- Tunnel round two brush rollers under a floor robot. It floats with them: 5 degrees up, 2 down.
- Datum: robot's centre on the floor, x right, y forward, z up, in mm.
- Rollers: 29 dia, x ±83, axes at y 12 and -18, z 14.5.
- Pivot: y 52, z 17.9, in cradles 3.9 wide and 4 high, from |x| 78.2 to 87.8.
- Gearbox against the face x -88: drive sockets 11.7 dia on the roller axes; 2.2 mm screws at (y, z) (23, 24), (-29, 24), (-3, 12), driven from inside.
- Bearing holder inside the other end, from x 85.5.
- Suction bellows above: neck 90 x 22, corners R7, centred at (0, -9), with a lip 0.7 thick under the deck's roof.
- Guard below z 5.5, with clips at x ±50, front and rear, hooking at z 18.
- Bay: x up to 106, y -40 to 34, roof z 39. Lower stop: a cover at z 12, behind y -37.5, at |x| 72 to 86.
- Weight with rollers 3.2 N. 300,000 a year.

The deck must be light enough to ride on its rollers and close enough round them to guide the air. It is moulded in ABS with walls of about 1.8 mm. The tunnel clears the rollers by 1.4 mm in front and behind, and by 1 mm above. The bellows' lip under the roof leaves only 0.3 mm over the rear roller.

Two arms reach forward to 3.7 mm trunnions, which turn freely in the cradles. The mould parts through them. At about 5 degrees up, the bevelled rear edge of the roof meets the bay's roof. At 2 degrees down, two feet at the rear land on the cover.

The roof has the bellows' 90 x 22 mm opening. The gearbox wall has two 12.6 mm holes for the drive sockets and three for screws. Three 7 mm holes in the far wall line up with these, so a straight driver reaches the screws through the tunnel. Slides form both sets. Four small ledges outside take the guard's clips.

The model, in FreeCAD:

```python
"""Brush deck."""

import math
import FreeCAD as App
import Part
from FreeCAD import Vector

SIDES = (1, -1)  # right, left
DRAFT = 0.6
SMALL_BLEND = 0.8
SMALL_CLEAR = 2.4
BELLY_TOP = 12
ROLLER_Y = (12, -18)
ROLLER_Z = 14.5
DECK_X, DECK_Y, DECK_FOOT, DECK_ROOF, DECK_WALL = (-88, 103.8), (-35.8, 29.8), 5.5, 31.8, 1.8
DECK_PIVOT = (52, 17.9)
DECK_DROP = 2
DECK_ARM_X = (74, 78)
ROLLER_POSTS = [(23, 24), (-29, 24), (-3, 12), (2, 56.5)]  # y, z
THROAT = (-9, 84, 16)
BOOT_SEATS = (3, 4.5)
GUARD_CLIPS = (-50, 50)


def polar(r, angle, centre=(0, 0)):
    return centre[0] + r * math.cos(math.radians(angle)), centre[1] + r * math.sin(math.radians(angle))


def heading(a, b):
    return math.degrees(math.atan2(b[1] - a[1], b[0] - a[0]))


def tapered_box(x0, x1, y0, y1, start, end, draft=DRAFT):
    """A block that has its full size at z = start and narrows toward z = end by the draft."""
    height = abs(end - start)
    inset = height * math.tan(math.radians(draft))
    way = 1 if end > start else -1
    w0, w1 = sorted((-way * y0, -way * y1))
    block = Part.makeWedge(x0, 0, w0, w0 + inset, x0 + inset, x1, height, w1, w1 - inset, x1 - inset)
    block.Placement = App.Placement(Vector(0, 0, start), App.Rotation(Vector(1, 0, 0), 90 * way))
    return block


def bore(at, d, start, depth):
    """A cylinder along x, with its centre at (y, z)."""
    return Part.makeCylinder(d / 2, depth, Vector(start, at[0], at[1]), Vector(1, 0, 0))


def swung(at, pivot, angle):
    return polar(math.dist(at, pivot), heading(pivot, at) + angle, pivot)


def throat(more, z, height):
    """The dirt's way from the deck into the bin, with a margin."""
    y, length, width = THROAT
    length, width = length + 2 * more, width + 2 * more
    block = Part.makeBox(length, width, height, Vector(-length / 2, y - width / 2, z))
    return block.makeFillet(4 + more, [e for e in block.Edges if e.BoundBox.ZLength > 1])


def deck_section(inset, foot, x0, x1):
    """The tunnel round the rollers, drawn in (y, z) with its draft, from x0 to x1."""
    rear, front = DECK_Y[0] + inset, DECK_Y[1] - inset
    roof, bevel, r = DECK_ROOF - inset, 5 - 0.6 * inset, 4.5 - inset
    points = [
        (rear, foot),
        (front, foot),
        (front - 0.25, roof - bevel),
        (front - 0.25 - bevel, roof),
        (rear + 0.25 + bevel, roof),
        (rear + 0.25, roof - bevel),
    ]
    outline = Part.makePolygon([Vector(x0, y, z) for y, z in points + points[:1]])
    tunnel = Part.Face(outline).extrude(Vector(x1 - x0, 0, 0))
    upper = [e for e in tunnel.Edges if e.BoundBox.XLength > 1 and e.CenterOfMass.z > foot + 1]
    return tunnel.makeFillet(r, upper)


(left, right), (rear, front), (pivot_y, pivot_z) = DECK_X, DECK_Y, DECK_PIVOT

deck = deck_section(0, pivot_z, left - 1, right + 1).common(
    tapered_box(left - 2, right, rear - 2, front + 2, pivot_z, DECK_ROOF))
deck = deck.fuse(tapered_box(left - 1, right, rear, front, pivot_z, DECK_FOOT)).removeSplitter()

# The hollow, with its edges rounded at both end walls
cavity = deck_section(DECK_WALL, DECK_FOOT, left, right).common(
    tapered_box(left + 1.7, right - DECK_WALL, rear, front, DECK_FOOT, DECK_ROOF))
ends = [e for e in cavity.Edges if e.BoundBox.XLength < 1 and e.CenterOfMass.z > DECK_FOOT + 0.1]
deck = deck.cut(cavity.makeFillet(SMALL_BLEND, ends))
deck = deck.cut(throat(BOOT_SEATS[0], DECK_ROOF - DECK_WALL - 1, DECK_WALL + 2))

# Arms with their trunnions, feet that stop on the bottom cover when the rollers leave the floor, ledges for the guard's clips
foot_end = swung((rear - 3.5, BELLY_TOP), DECK_PIVOT, -DECK_DROP)[1]
fittings = []
for s in SIDES:
    arm_x0, arm_x1 = sorted(s * x for x in DECK_ARM_X)
    foot_x0, foot_x1 = sorted((s * 77.5, s * 80.5))
    fittings += [
        Part.makeBox(arm_x1 - arm_x0, pivot_y + 3.5 - (front - 1), 2 * 1.9, Vector(arm_x0, front - 1, pivot_z - 1.9)),
        Part.makeCylinder(3.7 / 2, 6, Vector(s * DECK_ARM_X[1], pivot_y, pivot_z), Vector(s, 0, 0)),
        tapered_box(foot_x0, foot_x1, rear - 3.5, rear + 1, pivot_z, foot_end),
    ]
fittings += [tapered_box(x - 6, x + 6, y - 1.3, y + 1.3, pivot_z, pivot_z - 2.5, 12)
             for x in GUARD_CLIPS for y in DECK_Y]
deck = deck.multiFuse(fittings).removeSplitter()

deck = deck.cut(Part.makeBox(2, front - rear + 2, DECK_ROOF - DECK_FOOT + 2, Vector(left - 2, rear - 1, DECK_FOOT - 1)))
holes = [bore((y, ROLLER_Z), 12.6, left, 2.2) for y in ROLLER_Y]
holes += [bore(at, SMALL_CLEAR, left, 2.2) for at in ROLLER_POSTS[:3]]
holes += [bore(at, 7, right - 2.2, 2.2) for at in ROLLER_POSTS[:3]]  # for the driver of the gearbox's screws; the roller holder shuts them off from the suction
deck = deck.cut(holes)

result = deck.removeSplitter()
Part.show(result)
```
